Three places in a toy robot need two screws held square to each other: face to neck, axe to hand, and belly frame to floor strip.

- Datum: the outside corner where the two seating faces meet.
- One M3.5 screw stands 10 mm from the corner on the first face, the other 5.5 mm from it on the second. Holes are 4.3 mm.
- At the face, the second screw is 7 mm long and first passes a 0.8 mm plate outside. The neck screw's head, 6 mm across, sits inside on the first face, and a driver must reach it.
- At the axe, the pivot on the first face slips at 140 N mm, and the bracket must hold that without bending.
- Fingers touch the ends. 150,000 a year.

Two unequal legs of one strip do the job, with a single bend. I make it from 0.8 mm DC01, 9.5 mm wide. In the die the long leg stays on the carrier while the short one is bent up.

The axe's slip torque twists the short leg: 3 × 140 / (9.5 × 0.8²) = 69 MPa in shear, which this steel stands.

At the face, the short leg's screw reaches 7 − 0.8 = 6.2 mm in from the corner's outside. The neck screw's head starts at 10 − 3 = 7 mm, so the driver has a clear way down.

Both legs end in half-rounds about their holes, 14.75 and 10.25 mm from the corner. That keeps the same metal all round each hole and leaves no points. It doesn't make the edges safe for fingers: the die leaves them square, with a burr. So I have the brackets tumbled after bending, until the burr is gone and the edges are rounded by about 0.1 mm. They are nickel-plated only then, so that the nickel covers the rounded edges too.

The part in CadQuery (millimetres):

```python
"""Angle bracket. The long leg lies along +X, the short one stands along +Z."""

import cadquery as cq

PITCH = 10
HOLE = 4.3
SHEET, BEND_R = 0.8, 0.8
STRIP_W = 9.5
FIRST_HOLE = 5.5  # from the outside of a bend
ANGLE_HOLE = 10  # in the long leg of the angle bracket

bracket = (
    cq.Workplane("XZ")
    .polyline(
        [
            (0, 0),
            (2 * PITCH, 0),
            (2 * PITCH, SHEET),
            (SHEET, SHEET),
            (SHEET, 2 * PITCH),
            (0, 2 * PITCH),
        ]
    )
    .close()
    .extrude(STRIP_W, both=True)
)
bracket = bracket.edges(cq.selectors.NearestToPointSelector((SHEET, 0, SHEET))).fillet(BEND_R)
bracket = bracket.edges("<X and <Z").fillet(BEND_R + SHEET)

# outline and hole of each leg
long_leg = (
    cq.Workplane("XY")
    .slot2D(2 * ANGLE_HOLE + STRIP_W, STRIP_W)
    .moveTo(ANGLE_HOLE, 0)
    .circle(HOLE / 2)
    .extrude(3 * PITCH, both=True)
)
short_leg = (
    cq.Workplane("YZ")
    .slot2D(2 * FIRST_HOLE + STRIP_W, STRIP_W, 90)
    .moveTo(0, FIRST_HOLE)
    .circle(HOLE / 2)
    .extrude(3 * PITCH, both=True)
)

result = bracket.intersect(long_leg).intersect(short_leg)  # its edges are left square here: tumbling rounds them by about 0.1 mm
```
